A perching quadcopter touches the wall first with its tail, a 2.5 mm square carbon tube with a foam block on its end. This part joins the two and carries three hooks that stop the tail from sliding down. The datum is the centre of the foam's inner face, 20 mm wide and 15 mm high, on the tube's axis. The hooks are 0.5 mm wire with a 4 mm straight shank, a half turn 6 mm across and a 6 mm point that comes back over the shank. Their tips belong 4.3 mm toward the craft and 19.6 mm above the axis, one central and one 5 mm to each side. They point back toward the foam, rising at 35 degrees. One hook may take 3.5 N along the tube, three times the craft's weight. Ten are needed a year, for outdoor use, and every gram on the tail counts.

The hooks stand high above a thin tube, so bending at their roots settles the shape. Each has its own prong, 1.8 mm wide and 3 mm deep at the foot. With 3.5 N at the tip, 17.4 mm above the foot, the stress is 61/2.7 = 23 MPa, about half of what PA12 bears. The prongs rise from a rib 3 mm thick across the full 16 mm, which leads the side hooks' load to the tube.

The foam is bonded to a plate of 16 x 12 x 1 mm, which stays inside its outline. Behind the plate, a square socket 6 mm deep takes the tube and keeps the hooks facing the wall.

Each prong ends in a 2.2 mm boss, set at the hooks' lean, in which the shank is potted 2.6 mm deep. Powder printing gives these slanted prongs in one light piece without tooling. The 0.6 mm holes are drilled afterwards.

CAD program (CadQuery, mm):

```python
"""Tail shoe. The tip is bonded to the face x = 0; the rod enters from +X."""

import math

import cadquery as cq

WALL = 0.8  # thinnest printed wall
PLAY = 0.3  # of a guide, pilot or bonded socket that is left as printed
BOND = 0.1  # play of a bonded hole that is drilled
LEAD_IN = 0.3
TAIL_W = 2.5  # square tube, which clocks the spines
TAIL_SLEEVE = TAIL_W + PLAY + 2 * WALL
SHOE = (1, 16, 12)
SHOE_SOCKET = 6
TAIL_SPINES = (-5, 0, 5)
TAIL_SPINE_LEAN = 35
TAIL_SPINE_ROOT = (2.5, 13.5)
PRONG = (1.8, 2.2)
PRONG_RIB = 3  # across the sleeve: the prongs rise from it
HOOK_WIRE = 0.5
SPINE_DEPTH = 2.6


def side(y):
    """A workplane with X to the right and Z up, at y; its normal is -Y."""
    return cq.Workplane("XZ", origin=(0, y, 0))


def square_socket(tube, depth):
    """The room for a square tube, from its floor on z = 0 to a flared mouth."""
    room = cq.Workplane("XY").rect(tube + PLAY, tube + PLAY).extrude(depth)
    mouth = (
        cq.Workplane("YX", origin=(0, 0, depth))
        .rect(tube + PLAY + 2 * LEAD_IN, tube + PLAY + 2 * LEAD_IN)
        .extrude(LEAD_IN, taper=45)
    )
    return room.union(mouth)


def tail_spine_place(y):
    lean = math.radians(TAIL_SPINE_LEAN)
    return cq.Plane(
        origin=(TAIL_SPINE_ROOT[0], y, TAIL_SPINE_ROOT[1]),
        xDir=(0, 1, 0),
        normal=(math.cos(lean), 0, -math.sin(lean)),
    )


(x, z), (deep, wide), top = TAIL_SPINE_ROOT, PRONG, SHOE[2] / 2
shoe = (
    cq.Workplane("YZ")
    .rect(*SHOE[1:])
    .extrude(SHOE[0])
    .edges("|X")
    .fillet(1.5)
    .union(cq.Workplane("YZ").rect(TAIL_SLEEVE, TAIL_SLEEVE).extrude(SHOE[0] + SHOE_SOCKET))
    .union(cq.Workplane("YZ").rect(SHOE[1], TAIL_SLEEVE).extrude(PRONG_RIB))
)

for y in TAIL_SPINES:  # prongs
    shoe = shoe.union(
        side(y)
        .polyline([
            (0, TAIL_SLEEVE / 2),
            (PRONG_RIB, TAIL_SLEEVE / 2),
            (x + deep / 2, z - 0.5),
            (x - deep / 2, z),
            (0, top),
        ])
        .close()
        .extrude(wide / 2 - 0.2, both=True)
    )

for y in TAIL_SPINES:  # bosses in which the spines are potted
    place = cq.Workplane(tail_spine_place(y))
    boss = place.workplane(offset=-WALL).circle(wide / 2).extrude(SPINE_DEPTH + WALL)
    hole = place.circle((HOOK_WIRE + BOND) / 2).extrude(SPINE_DEPTH)
    shoe = shoe.union(boss).cut(hole)

socket = square_socket(TAIL_W, SHOE_SOCKET).rotate((0, 0, 0), (0, 1, 0), 90)
shoe = shoe.cut(socket.translate((SHOE[0], 0, 0)))

result = shoe
```
